Design the wheel that drives the hollow input shaft of a robot's forearm reducer. Datum is the shaft's end face: 54 mm outside, 36 mm bore, six M4 threads 6 mm deep on a 45 mm circle. The pinion has module 1.25, 26 teeth and a 10 mm face, from 1 mm behind the datum to 9 mm in front; its axis is 46.25 mm away. A fixed floor lies 10 mm in front of the datum.

A fixed cable tube of 24 mm passes through the middle. The wheel must hold a 24 × 32 × 4 lip seal that runs on this tube and keeps the grease off the cables. Torque at the wheel is 1.5 N m steady and 4.2 N m peak, at up to 3,400 rpm, in grease. 40 wheels a year.

The centre distance sets the teeth: 2 × 46.25 / 1.25 − 26 = 48. Peak tooth force is only 4.2 N m / 30 mm = 140 N, so wear at 3,400 rpm matters more than strength. Hence 16MnCr5, turned, hobbed and case-hardened, with the spigot ground afterwards.

The wheel is 9 mm wide, which leaves 1 mm to the fixed floor. A 35.96 mm spigot, 3 mm long, centres it in the shaft's bore. The six screw heads are sunk 5 mm, below the face, so they can't touch the floor; 4 mm of steel stays under them.

The front face has a 32 mm seat, 4 mm deep, for the seal. Behind it the bore is 26 mm, 1 mm clear of the tube all round. The counterbores leave 2.5 mm to the seal's seat and 1.9 mm to the tooth roots, enough at this load.

The model, in CadQuery:

```python
"""Roll gear."""

import math
import cadquery as cq

SLIP = 0.04
EDGE = 0.5

module, count, backlash, wide = 1.25, 48, 0.08, 9
bore = 26
inside = 36  # the reducer's input
seat, deep = 32, 4  # lip seal
pcd, screws = 45, 6
clearance, counterbore, sunk = 4.5, 8, 5

pitch = module * count / 2
tip, root = pitch + module, pitch - 1.25 * module
base = pitch * math.cos(math.radians(20))
foot = max(base, root + 0.3 * module)
middle = (foot + tip) / 2


def polar(r, angle):
    return r * math.cos(math.radians(angle)), r * math.sin(math.radians(angle))


def flank(r):
    """Half a tooth's thickness at radius r, in degrees: involute, 20 degrees."""
    involute = lambda a: math.tan(a) - a
    return math.degrees((math.pi / 2 - backlash / module) / count + involute(math.radians(20)) - involute(math.acos(min(base / r, 1))))


def teeth():
    """The outline of a spur gear, with a tooth on +x."""
    spread = flank(foot) + math.degrees(0.15 * module / root)
    outline = cq.Workplane("XY", origin=(0, 0, -wide)).moveTo(*polar(root, -spread))
    for a in [k * 360 / count for k in range(count)]:
        outline = (
            outline.lineTo(*polar(foot, a - flank(foot)))
            .threePointArc(polar(middle, a - flank(middle)), polar(tip, a - flank(tip)))
            .threePointArc(polar(tip, a), polar(tip, a + flank(tip)))
            .threePointArc(polar(middle, a + flank(middle)), polar(foot, a + flank(foot)))
            .lineTo(*polar(root, a + spread))
            .threePointArc(polar(root, a + 180 / count), polar(root, a + 360 / count - spread))
        )
    return outline.close()


# The turned section (r, z), with its outside corners chamfered
spigot = (inside - SLIP) / 2
section = [
    (bore / 2 + EDGE, -3),
    (spigot - EDGE, -3),
    (spigot, -3 + EDGE),
    (spigot, 0),
    (tip - EDGE, 0),
    (tip, EDGE),
    (tip, wide - EDGE),
    (tip - EDGE, wide),
    (seat / 2 + EDGE, wide),
    (seat / 2, wide - EDGE),
    (seat / 2, wide - deep),
    (bore / 2 + EDGE, wide - deep),
    (bore / 2, wide - deep - EDGE),
    (bore / 2, -3 + EDGE),
]

wheel = cq.Workplane("XZ").polyline(section).close().revolve(360, (0, 0), (0, 1))
wheel = wheel.intersect(teeth().extrude(2 * wide))
wheel = (
    wheel.faces(">Z")
    .workplane(origin=(0, 0, wide))
    .polarArray(pcd / 2, 0, 360, screws)
    .cboreHole(clearance, counterbore, sunk)
)

result = wheel
```
